Two vertical screws, each 12 mm in diameter, rise from motors under a machine's deck. Liquid spilled on the deck must not run down the screws into the motors. Design the guard for one screw; 400 a year.

All heights are from the deck's top face.
- The aluminium deck is 10 mm thick, with a 38.2 mm hole concentric with the screw.
- The motor's spigot fills the hole from below, up to -8.4 mm.
- A moving carriage passes with its edge 14 mm from the screw's axis. Its underside is at 16 mm and its top at 26 mm, and liquid may drip off it.
- The screw's nut never comes below 100 mm.
- The screw turns and must not be touched.
- There is no room for screws round the hole.

The guard is a plug with a neck. Its lower part is 38.26 mm in diameter, 0.06 mm over the hole, so it presses in and seals without screws. It reaches down to -8 mm and stops 0.4 mm above the motor's spigot. A 0.5 mm chamfer starts it in the hole.

Above the deck a 2 mm rim changes into a cone that sheds drips outward. Both reach under the carriage's edge, and stay 12 mm below it. The neck is 16 mm in diameter, which leaves 6 mm to the passing carriage. It ends at 30 mm, above the carriage's top, so liquid running off the carriage cannot fall in. The 13 mm bore clears the screw by 0.5 mm all round.

Acetal yields enough for the press fit, takes up little water and does no harm if the screw should brush it. The part is drilled, turned and parted off from bar in one chucking, so bore and plug run true.

The model, in OpenSCAD:

```openscad
// Screw collar.

$fn = 96;

NEMA_23_PILOT = 38.1;
DECK_T = 10;

// of the collars round the lift screws
NECK_D = 16;
NECK_BORE = 13;
NECK_H = 30;
COLLAR_LOW = 2 - DECK_T;
COLLAR_RIM = 2;
COLLAR_SLOPE = 4;
COLLAR_PRESS = 0.06;

r = (NEMA_23_PILOT + 0.1 + COLLAR_PRESS) / 2;
neck = NECK_D / 2;
bore = NECK_BORE / 2;

// plugs the deck over a lift motor, and sheds drips; its neck ends above the carriage
module collar() {
    rotate_extrude()
        polygon([
            [bore, COLLAR_LOW],
            [r - 0.5, COLLAR_LOW],
            [r, COLLAR_LOW + 0.5],
            [r, COLLAR_RIM],
            [neck, COLLAR_RIM + COLLAR_SLOPE],
            [neck, NECK_H],
            [bore, NECK_H]
        ]);
}

collar();
```
